A small latch inside a knee damper's piston holds a valve open while the leg swings. Gravity must engage it, and a jet of oil must release it.

Datum: its pivot, a fixed 2 mm pin; x to the rear, z up.
- It moves in a slot 3 mm wide that reaches 4.4 mm above the pivot and 13 mm below it. The slot's ends are fully rounded, and the upper one stops the latch both ways.
- The valve's nose is a disc of 8 mm diameter, with its axis at x = −1.8 and 4 mm to one side of the slot's middle. Its top lies at z = −10.4 when shut and −11.3 when pushed open.
- Shut, the nose must block the latch. Open, the latch must swing over it and hold it against a spring of about 1 N.
- Above the nose, on the same axis, is a collar of 8 mm diameter, from z = −8.1 to −5.6. The latch must clear it when it swings over the nose. To lock the knee, the collar sinks 2 mm, and must then block the latch.
- The jet, 1.2 mm wide, comes from above at x = −7.4.
- The surrounding bore allows x from −11 to +7.5.
- In oil for life; 800 a year.

One flat piece does three jobs. A vane reaches forward to x = −9.3, under the jet. A weight stands to the rear of the pivot. A toe hangs down to z = −11.

That height lies between the nose's two positions. While the valve is shut, the toe leans on the nose's rim. When the valve is pushed down, there is 0.3 mm of room and the weight swings the toe over it. The jet on the vane turns it the other way.

The toe's sole is cut at 5°, the angle of the swing, so it lies flat on the nose when it holds.

The load is about a newton, so strength does not matter, but free movement does. The leaf is 2.5 mm thick in the 3 mm slot, and its eye is 2.1 mm on the 2 mm pin. The profile is laser-cut from 304 sheet, which needs no tooling for so small an outline, and the eye is drilled for a true bearing.

The model, in FreeCAD:

```python
"""Latch: vane, toe and weight in one, as it leans on the shut valve's nose.

The origin is the pivot; x points to the rear and y up, so y here is the brief's z. The thickness runs along z.
"""

import math
import FreeCAD as App
import Part
from FreeCAD import Vector

END_PLAY = 0.05  # round the pin, on the eye's radius
DOWEL_D = 2
LEAF_T = 2.5
LEAF_SWING = (-5, 11.5)
LEAF_TOE, LEAF_TOE_W, LEAF_TOE_H, LEAF_RAMP = (1.15, -11), 1.8, 1.8, 60
LEAF_VANE, LEAF_WAIST, LEAF_WEIGHT = (-8.3, 2, 1), (2.6, -4.5, 0), ((4.9, -6, 1.5), (5.3, 1.2, 1.5))


def sin(angle):
    return math.sin(math.radians(angle))


def cos(angle):
    return math.cos(math.radians(angle))


def belt(*pulleys):
    """The face inside a belt that runs anticlockwise round (u, v, radius); a negative radius is a hollow corner, 0 a sharp one."""
    runs = []
    for (u0, v0, r0), (u1, v1, r1) in zip(pulleys, pulleys[1:] + pulleys[:1]):
        way = math.atan2(v1 - v0, u1 - u0) + math.asin((r0 - r1) / math.hypot(u1 - u0, v1 - v0))
        outward = Vector(math.sin(way), -math.cos(way), 0)
        runs.append((Vector(u0, v0, 0) + outward * r0, Vector(u1, v1, 0) + outward * r1, outward, r1))
    edges = []
    for (start, end, outward, r), (onward, _, turned, _) in zip(runs, runs[1:] + runs[:1]):
        edges.append(Part.LineSegment(start, end).toShape())
        if (onward - end).Length > 1e-6:
            middle = end + ((outward + turned).normalize() - outward) * r
            edges.append(Part.Arc(end, middle, onward).toShape())
    return Part.Face(Part.Wire(edges))


u, v = LEAF_TOE
heel, ramp = (LEAF_TOE_W * sin(angle) / cos(angle) for angle in (-LEAF_SWING[0], LEAF_RAMP))
outline = belt(LEAF_VANE, LEAF_WAIST, (u + LEAF_TOE_W, v + LEAF_TOE_H + ramp, 0), (u, v + LEAF_TOE_H, 0), (u, v, 0), (u + LEAF_TOE_W, v + heel, 0), *LEAF_WEIGHT)
pendulum = outline.extrude(Vector(0, 0, LEAF_T))
pendulum = pendulum.cut(Part.makeCylinder(DOWEL_D / 2 + END_PLAY, LEAF_T + 2, Vector(0, 0, -1)))

result = pendulum
Part.show(result)
```
